For the instant trip of a 250 A circuit breaker, a yoke round each pole's conductor must pull in a hinged armature against a spring torque of 8 N x 14 mm = 110 N mm at the peak of ten times rated current, 10 x 250 x 1.414 = 3,540 A. The conductor is an upright strip, 18 mm wide and 2.5 mm thick, at 125 °C; from the 3 mm rivet through it, at its rear face, there is 3 mm of room behind, 7 mm above and 13 mm below, in a channel 27.4 mm wide. The armature's ears measure 20.6 mm over their outsides and turn on a 2.5 mm pin 5.5 mm forward and 14 mm up, its flat face is 4.7 mm in front of that pin at rest and must land flat after 10°, and its wings cover 9 to 19 mm below the pin, out to 13 mm each side; 300,000 yokes are needed a year.

The field of the strip has to be gathered and led to the armature, which a U of soft iron does. DC01 sheet 2.5 mm thick is low in carbon, magnetises easily and bends well in a progressive die. It also leaves 0.5 mm of the room behind the strip.

The legs are 21 mm apart inside, which gives the armature's ears 0.2 mm on each side, and 26 mm outside, in line with its wings. The back is 17 mm high. Beside the rivet hole it keeps (17 - 3.1) x 2.5 = 35 mm² of iron, more than the 25 mm² where a wing faces each leg, so the back does not choke the field.

The front edges of the legs lean by 10°, so the armature closes flat on them. Each leg also runs up to an eye for the hinge pin, which saves a separate bracket. Below the eye it narrows to about 3 mm, and this neck keeps most of the flux out of the hinge and in the pole faces.

The part in CadQuery (millimetres):

```python
"""Yoke. The rivet's axis meets the strip's rear face at (0, -46.5, 17); y runs forward and z up."""

import math

import cadquery as cq

HEATER_T = 2.5
HEATER_Y = -45.25
REST_Y = (-39.5, -34.3)
PLAY = 0.1
PIN_D = 3
RIVET_Z = 17
YOKE_Y = HEATER_Y - HEATER_T / 2
YOKE_X, YOKE_Z, YOKE_T, ARMATURE_T, IRON_R = 10.5, (5, 22), 2.5, 2, 1.3
ARMATURE, ARMATURE_PIN_D, ARMATURE_TURN, POLE_Z = (-41, 31), 2.5, 10, (-19, -9)
ARMATURE_FACE = REST_Y[1] - ARMATURE_T
ARMATURE_Y = ARMATURE_FACE - ARMATURE[0]


def shifted(origin, offset, angle=0):
    """The point at an offset from the origin, the offset turned by the angle."""
    c, s = math.cos(math.radians(angle)), math.sin(math.radians(angle))
    return (origin[0] + offset[0] * c - offset[1] * s, origin[1] + offset[0] * s + offset[1] * c)


POLE_FACE = [shifted(ARMATURE, (ARMATURE_Y, z), -ARMATURE_TURN) for z in (POLE_Z[0] - 2, -4.5)]  # the armature closes flat on it
YOKE_OUTLINE = [(YOKE_Y + IRON_R, YOKE_Z[0]), (ARMATURE[0] - 0.5, YOKE_Z[0], 1), *POLE_FACE, (POLE_FACE[1][0], ARMATURE[1] + 4, 3), (ARMATURE[0] - 4, ARMATURE[1] + 4, 3),
                (ARMATURE[0] - 4, 29, 3), (-40.6, 25.2, 1), (-40.6, YOKE_Z[1], 1), (YOKE_Y + IRON_R, YOKE_Z[1])]  # the neck keeps the flux out of the hinge


def outline(corners):
    """A polygon with its corners rounded."""
    points = [corner[:2] for corner in corners]
    sketch = cq.Sketch().polygon(points + points[:1])
    for x, y, *radius in corners:
        if radius:
            sketch = sketch.reset().vertices(cq.selectors.NearestToPointSelector((x, y, 0))).fillet(radius[0])
    return sketch.reset()


def stamping(x, corners, thickness, holes=()):
    """A flat piece about its middle plane at x; each hole is a centre and a diameter."""
    plane = cq.Workplane("YZ", origin=(x, 0, 0))
    piece = plane.placeSketch(outline(corners)).extrude(thickness / 2, both=True)
    for centre, d in holes:
        piece = piece.cut(cq.Workplane("YZ", origin=(x, 0, 0)).center(*centre).circle(d / 2).extrude(thickness, both=True))
    return piece


leg, back = YOKE_X + YOKE_T / 2, YOKE_Y - YOKE_T / 2
outer_x, outer_y, end_y = YOKE_X + YOKE_T, YOKE_Y - YOKE_T, YOKE_Y + 2 * IRON_R
bend = outline([(-outer_x, end_y), (-outer_x, outer_y, IRON_R + YOKE_T), (outer_x, outer_y, IRON_R + YOKE_T), (outer_x, end_y),
                (YOKE_X, end_y), (YOKE_X, YOKE_Y, IRON_R), (-YOKE_X, YOKE_Y, IRON_R), (-YOKE_X, end_y)])

yoke = cq.Workplane("XY", origin=(0, 0, YOKE_Z[0])).placeSketch(bend).extrude(YOKE_Z[1] - YOKE_Z[0])
for x in (-leg, leg):
    yoke = yoke.union(stamping(x, YOKE_OUTLINE, YOKE_T, [(ARMATURE, ARMATURE_PIN_D + PLAY)]))
yoke = yoke.cut(cq.Workplane("XZ", origin=(0, back, RIVET_Z)).circle((PIN_D + PLAY) / 2).extrude(YOKE_T, both=True))

result = yoke
```
